- Task: absorb a 41 kg robot's backward bump at 0.5 m/s, with a peak near 850 N, and spring back.
- Datum: ground under the drive axle; y rearward, z up.
- Inner neighbour: a steel support. Its faces lie 5 mm outside the line (0, 286), (±84, 286), (±118, 266), (±148, 194). They are flat from z = 78 to 123.5; there is no face between (±84, 286) and (±118, 266).
- Outer neighbour: a 3 mm plastic skin. It begins at z = 38. Its outside follows a surface that passes (0, 335), (±126, 313), (±204, 20) at z = 30, and (0, 314), (±130, 292), (±192, 20) at z = 112, in arcs with corners of about R73. It leans in further above. Its lips begin at z = 128.5.
- The cushion alone holds the skin, by adhesive on both faces.
- Castors turn below z = 75.
- Indoors; 600 a year.

The bump carries ½ x 41 x 0.5² = 5.1 J. With a force that rises evenly to 850 N, that takes 12 mm of travel. On the centreline the gap is about 20 mm at z = 112, so a solid block would be too stiff; the cushion must be mostly air.

I mould it in TPU as a waffle. Walls about 2 mm thick follow the support and the skin, which gives the adhesive broad faces on both sides. Nineteen ribs, also about 2 mm thick, join them. They fan out at 8° steps from a point on the centreline, so that they run from the support toward the skin round the corners too. Under a bump they buckle. The stiffness is to be tested, also with the push at the skin's lower edge. The skin stands out furthest there, 41 mm under the cushion, so an upright obstacle tilts it and pulls at the upper part of the adhesive.

The cells are closed above by 2 mm and open below. The mould's core can then pull straight down, with 0.5° of draft on the ribs. The face toward the support and the two end faces are 44.5 mm high, and would drag in the mould if they stood upright. They have 0.5° too, so that they draw in by 0.4 mm toward the top; the adhesive fills that gap at the support.

The cushion reaches from z = 79 to 123.5. It stays on the flat part of the support's flanges and clear of the castors.

CAD program (CadQuery, mm):

```python
"""Rear cushion."""

from math import radians, sin, tan
import cadquery as cq

FAR = 900  # reaches beyond any piece


def mirrored(half):
    """A whole outline from its right half."""
    return [*half, *[(-x, y) for x, y in reversed(half)]]


WAIST_Y = 20
PLAN_FOOT_Z, PLAN_FOOT = 30, (-322, 106, -303, 204, 126, 313, 335, 60, 72)
PLAN_SEAM_Z, PLAN_SEAM = 112, (-302, 95, -283, 192, 130, 292, 314, 58, 74)
PLAN_TOP_Z, PLAN_TOP = 228, (-238, 90, -222, 143, 127, 224, 248, 56, 72)  # on a plane that slopes like the roof
ROOF_SLOPE = 11.3
WALL = 3
REAR_SEAM_Z = 131
SUPPORT_T = 2.5
LIP_T = 2.5
REAR_DECK = ((84, 286), (118, 266), (148, 194))
REAR_FLANGE_Z = 78
WAFFLE_WALL, WAFFLE_STEP, WAFFLE_DRAFT, SKIN_GLUE = 2, 8, 0.5, 0.02
REAR_DECK_Z = REAR_SEAM_Z - LIP_T


def plan(row, inset):
    """A plan of four arcs with round corners."""
    nose, front_x, front_y, half, rear_x, rear_y, tail, front_r, rear_r = row
    wire = (
        cq.Workplane("XY")
        .moveTo(-front_x, front_y)
        .threePointArc((0, nose), (front_x, front_y))
        .threePointArc((half, WAIST_Y), (rear_x, rear_y))
        .threePointArc((0, tail), (-rear_x, rear_y))
        .threePointArc((-half, WAIST_Y), (-front_x, front_y))
        .wire()
        .val()
    )
    outline = cq.Face.makeFromWires(wire)
    for y, radius in ((front_y, front_r), (rear_y, rear_r)):
        outline = outline.fillet2D(radius, [v for v in outline.Vertices() if abs(v.Center().y - y) < 1])
    return outline.outerWire().offset2D(-inset)[0]


def flowing(row, inset):
    """A plan as one closed spline, so that a loft through it has no creases."""
    edges = sorted(plan(row, inset).Edges(), key=lambda e: e.Center().y)
    arcs = [e for e in edges if e.Center().x > -1]
    spots = [edge.positionAt((k + 0.5) / count) for edge, count in zip(arcs, (6, 2, 12, 2, 6)) for k in range(count)]
    points = mirrored([(p.x, p.y) for p in sorted(spots, key=lambda p: p.y) if p.x > 1])
    points = [cq.Vector(x, y, 0) for x, y in points[11:] + points[:11]]
    return cq.Wire.assembleEdges([cq.Edge.makeSpline(points, periodic=True)])  # it closes over the right wheel


def flanks(inset):
    """The base's body without its arches."""
    return cq.Workplane(
        obj=cq.Solid.makeLoft(
            [
                flowing(PLAN_FOOT, inset).moved(cq.Location(cq.Vector(0, 0, PLAN_FOOT_Z))),
                flowing(PLAN_SEAM, inset * 1.06).moved(cq.Location(cq.Vector(0, 0, PLAN_SEAM_Z))),
                flowing(PLAN_TOP, inset * 1.25).moved(
                    cq.Location(cq.Vector(0, 0, PLAN_TOP_Z), cq.Vector(1, 0, 0), ROOF_SLOPE)
                ),
            ]
        )
    )


def slab(z0, z1):
    return cq.Workplane("XY", origin=(0, 0, z0)).box(2 * FAR, 2 * FAR, z1 - z0, centered=(True, True, False))


def across(points):
    """A side view, in y and z, drawn out across the robot."""
    return cq.Workplane("YZ").polyline(points).close().extrude(FAR / 2, both=True)


def along_y(points, y0, y1):
    """A section in x and z, drawn out along y."""
    return cq.Workplane("XZ", origin=(0, y0, 0)).polyline(points).close().extrude(y0 - y1)


def cushion_back(deck, z, grow=0.0):
    """The line of a bumper support's flanges, on their outer faces."""
    middle, corner, end = deck
    beyond = tuple(e + (e - c) * 0.2 for e, c in zip(end, corner))
    return (
        cq.Workplane("XY", origin=(0, 0, z))
        .polyline(mirrored([beyond, corner, middle]))
        .close()
        .offset2D(2 * SUPPORT_T + grow, "intersection")
        .val()
    )


deck = REAR_DECK
low = REAR_FLANGE_Z + 1
top = REAR_DECK_Z - 5

end = deck[2][1]
roof, lean = top - WAFFLE_WALL, (top - low) * tan(radians(WAFFLE_DRAFT))
cells = (
    flanks(WALL + SKIN_GLUE + WAFFLE_WALL)
    .intersect(slab(low - 1, roof))
    .intersect(across([(end + 3 + WAFFLE_WALL, low - 1), (end + 3 + WAFFLE_WALL + lean, top), (FAR, top), (FAR, low - 1)]))
    .cut(
        cq.Workplane(
            obj=cq.Solid.makeLoft(
                [cushion_back(deck, low - 2, WAFFLE_WALL), cushion_back(deck, top, WAFFLE_WALL + lean)], True
            )
        )
    )
)
rib = along_y(mirrored([((WAFFLE_WALL - lean) / 2, low - 2), ((WAFFLE_WALL + lean) / 2, top)]), 40, FAR / 3)
for k in range(-9, 10):
    cells = cells.cut(rib.rotate((0, 0, 0), (0, 0, 1), k * WAFFLE_STEP).translate((0, end - 12, 0)))

# the end faces and the face toward the support draw in toward the top, to leave the mould
waffle = (
    flanks(WALL + SKIN_GLUE)
    .intersect(slab(low, top))
    .intersect(across([(end + 3, low - 1), (end + 3 + lean, top + 1), (FAR, top + 1), (FAR, low - 1)]))
    .cut(
        cq.Workplane(
            obj=cq.Solid.makeLoft([cushion_back(deck, low - 1), cushion_back(deck, top + 1, lean)], True)
        )
    )
    .cut(cells)
)

result = waffle
```
